Base member, dry inside a benchtop centrifuge, 4,000 a year. It carries and earths the drive, electrics and guard ring. Positions in mm from the rotor axis (x right, y back), heights from the base tray's pads.
- Tray: M4 screws at (±85, ±121); posts 22.8 across pass at (±60, ±105).
- Feet: M6 at (±114, -131) and (±105, 105).
- Motor mounts: M4, radius 42, at 0, 120, 240 degrees; rotating load 36 N. Sway stops: M4 at (0, ±50).
- Guard ring: M4, radius 117.2, at 40, 140, 270 degrees.
- Power supply 97 x 129 at (-88, -22): M3, 77 x 105 apart.
- Driver board at (96, 0): M3, 72 x 106 apart, 8 up. Its buzzer sounds down through sheet and tray at (108, -25).
- Brake resistor: M3 at (-17, -94), (1, -74).
- C14 inlet, snaps into a 2 mm wall: opening 47.5 x 27.5, centred 22 up, face at y 152.
- Lock's release cord hangs at (136, -73).
- Wiring: M4 earth studs at (-18, 72), (-30, 92) and (112, -86); cable ties at (-62, 80), (10, 62) and (30, -100).

Drive, electrics and guard ring all need an earth and a firm seat, so they share one sheet of galvanised steel. The inlet snaps into 2 mm, so the whole sheet is 2 mm. Its zinc is already on, and the space is dry, so it needs no plating after cutting.

The inlet stands on a tab 64 wide, bent up at the back. The tab runs 18 past the plate's back edge before it bends, so the bend needs no relief cuts. The opening starts 4.25 above the bend, where the sheet is flat again.

The right side reaches x 139, 7 beyond the driver board's outer screws. The left reaches 137 and backs the whole supply. At the front right the edge steps in to 124, which leaves the release cord more than 10 mm.

Studs, nuts and standoffs are clinched in, so most units are fitted from one side. Their holes are drilled, because clinching needs a true size. The tray's posts pass through 27 mm holes with 2.1 to spare all round.

CAD program (build123d, mm):

```python
"""Chassis."""

from math import pi
from build123d import *

SHEET, BEND_K = 2, 0.38
ALLOWANCE = pi / 2 * SHEET * (1 + BEND_K)
POSTS = [(x, y) for x in (-60, 60) for y in (-105, 105)]
GUARD_R = 129
GUARD_T = 1.2
LEG_HOLE = 11
GUARD_LEGS = [Rot(0, 0, a) * Pos(0, GUARD_R + GUARD_T - SHEET) for a in (-50, 50, 180)]
GUARD_STUDS = [tuple((p * Pos(0, -LEG_HOLE)).position)[:2] for p in GUARD_LEGS]
STANDOFF_D = 7.1
CHASSIS_Z = 16.5
FEET = [(s * x, y) for s in (-1, 1) for x, y in ((114, -131), (105, 105))]
CHASSIS_SCREWS = [(x, y) for x in (-85, 85) for y in (-121, 121)]
INLET_Y = 152
INLET_Z = 38.5
EARTH_HOLES = [(-18, 72), (-30, 92), (112, -86)]
CHASSIS_BEND = INLET_Y - 2 * SHEET
SUPPLY_AT = (-88, -22)
SUPPLY_HOLES = [(x, y) for x in (-38.5, 38.5) for y in (-52.5, 52.5)]
DRIVER_AT = (96, 0)
BUZZER_AT = (12, -25)
DRIVER_HOLES = [(x, y) for x in (-36, 36) for y in (-53, 53)]
BRAKE_AT, BRAKE_HOLES = (-8, -84), [(-9, -10), (9, 10)]
TIES = {"mains": (-62, 80), "supply": (10, 62), "display": (30, -100)}
MOUNTS = [tuple(Vector(42, 0).rotate(Axis.Z, a))[:2] for a in (0, 120, 240)]
SNUBBERS = [(0, -50), (0, 50)]


def contour(*corners):
    """A flat outline from corners (x, y) or (x, y, radius)."""
    with BuildSketch() as outline:
        Polygon(*[c[:2] for c in corners], align=None)
        for x, y, radius in (c for c in corners if len(c) == 3):
            fillet(outline.vertices().sort_by_distance((x, y, 0))[0], radius)
    return outline.sketch


def flat_y(start, height):
    """Where a height on a flange lies in the blank, for a bend that begins at y = start."""
    return start + ALLOWANCE + height - 2 * SHEET


def fold(plate, start):
    """Bends all of a plate beyond y = start square upward, at a radius of one thickness."""
    axis = Axis((0, start, 2 * SHEET), (1, 0, 0))
    base = plate.split(Plane.XZ.offset(-start))
    flange = Part() + plate.split(Plane.XZ.offset(-start - ALLOWANCE), Keep.BOTTOM)
    ends = base.faces().filter_by_position(Axis.Y, start - 0.001, start + 0.001)
    return base.fuse(*(Solid.revolve(f, 90, axis) for f in ends), flange.translate((0, -ALLOWANCE, 0)).rotate(axis, 90))


def chassis_blank():
    top = flat_y(CHASSIS_BEND, INLET_Z + 20 - CHASSIS_Z)
    with BuildSketch() as blank:
        add(contour((-124, -141, 10), (124, -141, 10), (124, -62, 3), (139, -62, 5), (139, 60, 5), (112, 130, 10), (32, 130, 3), (32, top, 3),
                    (-32, top, 3), (-32, 130, 3), (-112, 130, 10), (-137, 60, 5), (-137, -90, 5)))
        for places, d in ((POSTS, 27), (FEET, 8.7), (CHASSIS_SCREWS, 5.4), (MOUNTS, 4.5), (SNUBBERS, STANDOFF_D), (EARTH_HOLES + GUARD_STUDS, 4)):
            with Locations(places):
                Circle(d / 2, mode=Mode.SUBTRACT)
        for at, places, d in ((SUPPLY_AT, SUPPLY_HOLES, 3.5), (DRIVER_AT, DRIVER_HOLES, 4.2), (BRAKE_AT, BRAKE_HOLES, 4.2), (DRIVER_AT, [BUZZER_AT], 16)):
            with Locations(at), Locations(places):
                Circle(d / 2, mode=Mode.SUBTRACT)
        with Locations(list(TIES.values())), Locations((0, -4), (0, 4)):  # bars for cable ties
            SlotOverall(7, 3, mode=Mode.SUBTRACT)
        with Locations((0, top - 20)):  # cut-out for the IEC 60320 C14 inlet
            RectangleRounded(47.5, 27.5, 2, mode=Mode.SUBTRACT)
    return blank.sketch


blank = chassis_blank()
start = CHASSIS_BEND

with BuildPart() as part:
    add(fold(extrude(blank, SHEET, dir=(0, 0, 1), mode=Mode.PRIVATE), start))

result = part.part
```
